At the tip of a quadcopter's front arm this housing joins arm, motor and aerial, and covers the motor's driver. Datum: shaft axis, Z up from the motor's lower face, X outward along the arm, in mm.

- Arm tube: 22 across, axis at z 52, ending at x −54. A 3 mm dowel hole in its +Y side at x −63.
- Motor base: rim 68.3 across, with a 1.5 O-ring in a groove 66.4 across at z 22.3 to 24.3. Four M3 threads on a 29 radius, tops at z 26.5, with the 67 driver board on them.
- Aerial post: 17.2 inside, standing at x 20, z 80. Its plug needs an 11 hole.
- Lamp lens: 10 × 20, facing outward at z 58.
- Compass: 22 × 15 × 7, at z 69, at least 50 from the shaft. A cap, bonded 3 deep into the pocket's inboard mouth, fits round the tube and shuts the pod.
- Thrust 45 N upward, torque 1.4 N·m.
- Rain jets. 20,000 a year.

One moulding can do all of this, since the loads are small: 45 N × 54 mm is 2.4 N·m where the tube ends. I use PA6-GF30 with 2 mm walls; the aerial post's spigot and the screw wells have about 1.4 mm, and the neck's sloping back thins from about 1.5 mm beside the tube's socket to 1.3 mm above it, where it carries just the aerial post.

The lower part is a drum 73 mm across. Its 69 mm bore has draft and is 68.8 mm at the O-ring, which it squeezes from 1.5 to 1.2 mm, and a short cone at the mouth leads the ring in. A neck rises from the drum to a spigot 4 mm high, on which the aerial post is bonded.

The tube's socket is 27 mm outside and 30 mm deep. At 2.4 N·m its ring section sees only about 2 MPa. A cross hole takes a dowel that sets the pod's angle on the tube while the bond cures.

The compass lies in a pocket above the tube, at the inboard end, as far from the motor as the pod reaches. Four screws drop into wells in the drum's roof and pass through bosses and driver board into the motor base, so they close the pod and clamp the board together. Once its screw is tight, each well is filled to the brim with about 0.1 ml of silicone sealant. Left open, it would hold rain about 4 mm deep on the screw, which could creep down the 3.4 mm hole to the driver board. The sealant is a neutral-cure one, since the acetic kind gives off acid that corrodes copper. Whoever opens the pod picks the sealant out first, and fills the wells afresh afterwards.

The model, in CadQuery:

```python
"""Front pod."""

from math import cos, radians, sin, tan
import cadquery as cq

CLEAR = {2: 2.4, 2.2: 2.5, 2.5: 2.9, 2.9: 3.3, 3: 3.4, 4: 4.5}
DRAFT = 1
INSIDE_R = 1
SOCKET, POST_X, NECK_TOP, NECK_D = 84, 20, 80, 21
PEG_HOLE = 3.03
POD_PEG = 9
TUBE_D = 22
BOND = 0.1
TUBE_Z, POD_D, POD_WALL, POD_FROM, POD_SHOULDER, POD_CROWN, SOCKET_D, SOCKET_DEPTH = 52, 73, 2, 21, 36, 41, 27, 30
POD_BOLT_R, POD_SEAT = 29, 32
POD_BOLTS = [(POD_BOLT_R * cos(radians(a)), POD_BOLT_R * sin(radians(a))) for a in (45, 135, 225, 315)]
POST_D = 20
POST_WALL = 1.4
POST_BORE = POST_D - 2 * POST_WALL
SPIGOT = 4
LENS_Z, LENS_SIZE, LENS_X = 58, (10, 20), 33
COMPASS_Z, COMPASS_SIZE = 69, (22, 15, 7)
COMPASS_WAY = (13, 17)
AERIAL_WAY = 11
DRIVER_Z = 26.5
BOARD = 1.6


def oblong(length, width, radius):
    return cq.Sketch().rect(length, width).vertices().fillet(radius)


def station(x, z):
    """Workplane across X, centred at height z; its coordinates are Y and Z."""
    return cq.Workplane("YZ", origin=(x, 0, z))


def rod(at, along, d, length, taper=0):
    at, along = cq.Vector(*at), cq.Vector(*along)
    if taper:
        return cq.Solid.makeCone(d / 2, d / 2 - length * tan(radians(taper)), length, at, along)
    return cq.Solid.makeCylinder(d / 2, length, at, along)


def pod_body(depth=0):
    """The drum over the motor and the neck that carries the post, depth under the outer face."""
    r = POD_D / 2 - depth
    rows = [
        (POD_SHOULDER - 4, 2.5, 30.5, 18.5),
        (TUBE_Z + 4, POST_X / 3 + 2, 23.2, 11.5 + NECK_D / 6),
        (NECK_TOP - 2, POST_X, NECK_D / 2 + 0.2, NECK_D / 2),
    ]
    drum = (
        cq.Sketch()
        .polygon([
            (0, POD_FROM - depth),
            (r, POD_FROM - depth),
            (r - 0.3, POD_SHOULDER - 1 - depth),
            (0, POD_CROWN - depth),
            (0, POD_FROM - depth),
        ])
        .vertices(">>X[-2]")
        .fillet(7 - depth)
    )
    neck = cq.Solid.makeLoft([
        cq.Wire.makeEllipse(long - depth, wide - depth, cq.Vector(x, 0, z), cq.Vector(0, 0, 1), cq.Vector(1, 0, 0))
        for z, x, long, wide in rows
    ])
    body = cq.Workplane("XZ").placeSketch(drum).revolve(360, (0, 0, 0), (0, 1, 0)).union(neck)
    # the seam where the neck meets the drum
    body = (
        body.edges()
        .filter(lambda e: e.geomType() not in ("LINE", "CIRCLE") and e.Center().z < POD_CROWN)
        .fillet(INSIDE_R + depth)
    )
    if depth == POD_WALL:
        body = body.faces(">Z").edges().fillet(INSIDE_R)
    return body


def pod_socket_room():
    """The tube's seat, the wire way behind it and the compass's pocket above them."""
    mouth, seat = -SOCKET, TUBE_D + BOND
    back = (mouth + SOCKET_DEPTH, 0, TUBE_Z)
    pocket = oblong(COMPASS_SIZE[1] + 0.6, COMPASS_SIZE[2] + 0.6, 1.5)
    return (
        cq.Workplane(obj=rod(back, (-1, 0, 0), seat, SOCKET_DEPTH + 1, -0.55))
        .union(rod(back, (1, 0, 0), seat - 2, POST_X / 2 - 13 - mouth - SOCKET_DEPTH, 0.55))
        .union(station(mouth - 1, COMPASS_Z).placeSketch(pocket).extrude(38, taper=0.6))
        .union(station(mouth - 1, COMPASS_Z - 5.5).placeSketch(oblong(*COMPASS_WAY, 1.5)).extrude(40, taper=0.6))
    )


def lens_window():
    plane = cq.Plane(origin=(LENS_X + 0.5, 0, LENS_Z), xDir=(0, 1, 0), normal=(-1, 0, 0))
    return cq.Workplane(plane).placeSketch(oblong(*LENS_SIZE, 3)).extrude(14, taper=0.6)


housing = (
    cq.Workplane("XZ", origin=(0, 11, 0))
    .polyline([(-SOCKET, TUBE_Z), (-38, TUBE_Z), (-44, COMPASS_Z + 6), (-SOCKET, COMPASS_Z + 6)])
    .close()
    .extrude(22)
)
housing_section = (
    cq.Sketch()
    .polygon([
        (-10, TUBE_Z),
        (10, TUBE_Z),
        (10, COMPASS_Z + 5.6),
        (0, COMPASS_Z + 5.9),
        (-10, COMPASS_Z + 5.6),
        (-10, TUBE_Z),
    ])
    .vertices()
    .fillet(2.5)
)
housing = housing.intersect(station(-SOCKET, 0).placeSketch(housing_section).extrude(50))

part = (
    pod_body()
    .union(rod((-SOCKET, 0, TUBE_Z), (1, 0, 0), SOCKET_D, SOCKET + 4))
    .union(cq.Workplane("XY", origin=(-22, 0, POD_SHOULDER - 3)).placeSketch(oblong(22, 5, 2.4)).extrude(8))
    .union(rod((POST_X, 0, NECK_TOP - 2), (0, 0, 1), POST_D + 2, 2))
    .union(rod((POST_X, 0, NECK_TOP), (0, 0, 1), POST_BORE - BOND, SPIGOT, DRAFT))
    .union(
        station(LENS_X - 14, LENS_Z)
        .placeSketch(oblong(LENS_SIZE[0] + 7, LENS_SIZE[1] + 7, 6))
        .extrude(14, taper=3)
    )
    .union(housing)
    .cut(pod_body(POD_WALL))
    .cut(rod((0, 0, POD_FROM), (0, 0, 1), POD_D - 2 * POD_WALL + 0.7, 2, 20))
    .cut(rod((POST_X, 0, NECK_TOP + SPIGOT), (0, 0, -1), POST_BORE - 3, SPIGOT, DRAFT))
    .cut(rod((POST_X, 0, NECK_TOP - 3), (0, 0, 1), AERIAL_WAY, 4))
    .cut(pod_socket_room())
    .cut(rod((SOCKET_DEPTH - SOCKET - POD_PEG, 0, TUBE_Z), (0, 1, 0), PEG_HOLE, SOCKET_D))
    .cut(lens_window())
)

well_limit = pod_body(POD_WALL / 2)
for x, y in POD_BOLTS:  # silicone sealant fills each well over its tightened screw
    part = (
        part.union(well_limit.intersect(rod((x, y, DRIVER_Z + BOARD), (0, 0, 1), 8.6, 12, -DRAFT)))
        .cut(rod((x, y, POD_SEAT), (0, 0, 1), 6, 8, -DRAFT))
        .cut(rod((x, y, DRIVER_Z), (0, 0, 1), CLEAR[3], 8))
    )

result = part
```
